- Carries the switchgear of a welding machine inside its control cabinet, about 9 kg in all.
- Datum: the panel's centre; x across, y up.
- It is wired on the bench, then goes in through the cabinet's front opening, 410 x 560 mm. The main isolator is fitted after it, because its contact block reaches in from the side wall to x 163.
- It stands on four 20 mm spacers with M6 threads, at x -180 and 180, y -205 and 260.
- Three top hat rails lie at y 170, -15 and -160, and two wiring ducts at y 60 and -92. Each is 390 mm long, with M4 screws at x -150 and 150 that must go in from the front.
- The panel is earthed, so the gear's metal feet need bare conducting metal. The earth wire goes to an M6 x 12 weld stud on the front, at x -150, y -245.
- The cabinet turns and travels slowly with the machine. Dry, indoors.
- 24 a year.

Paint would insulate the rails, and bare steel would rust, so I take galvanised sheet and leave it unpainted.

The size follows the door opening: 400 x 550 mm passes with 5 mm to spare on every side, with all the gear already wired. The corners have a 6 mm radius so that they don't scratch the cabinet or catch a wire on the way in.

The rails are screwed from the front, and once the panel is in place nobody can reach a nut behind it. The ten M4 holes are therefore tapped in the sheet. At 4 mm thick they hold between five and six turns of thread, enough for 9 kg spread over ten screws. Four 6.6 mm holes take the M6 screws into the spacers.

Outline and holes are laser-cut in one go; only the tapping and a welded earth stud follow.

CAD program (FreeCAD, mm):

```python
"""Mounting panel."""

import FreeCAD as App
import Part
from FreeCAD import Vector

CLEAR = {4: 4.5, 5: 5.5, 6: 6.6, 8: 9, 10: 11, 12: 13.5, 16: 17.5}
PANEL_W = 400
PANEL_H = 550
PANEL_T = 4
PANEL_SCREWS = [(x, y) for x in (-180, 180) for y in (-205, 260)]
DIN_ROWS = (170, -15, -160)
DUCT_ROWS = (60, -92)
DIN_SCREWS = (-150, 150)


def pierce(shape, d, points):
    """Round holes through the panel."""
    return shape.cut([Part.makeCylinder(d / 2, PANEL_T + 2, Vector(x, y, -1)) for x, y in points])


panel = Part.makeBox(PANEL_W, PANEL_H, PANEL_T, Vector(-PANEL_W / 2, -PANEL_H / 2, 0))
panel = panel.makeFillet(6, [e for e in panel.Edges if e.BoundBox.ZLength > PANEL_T / 2])
panel = pierce(panel, CLEAR[6], PANEL_SCREWS)
panel = pierce(panel, 4, [(x, y) for y in DIN_ROWS + DUCT_ROWS for x in DIN_SCREWS])

result = panel
Part.show(result)
```
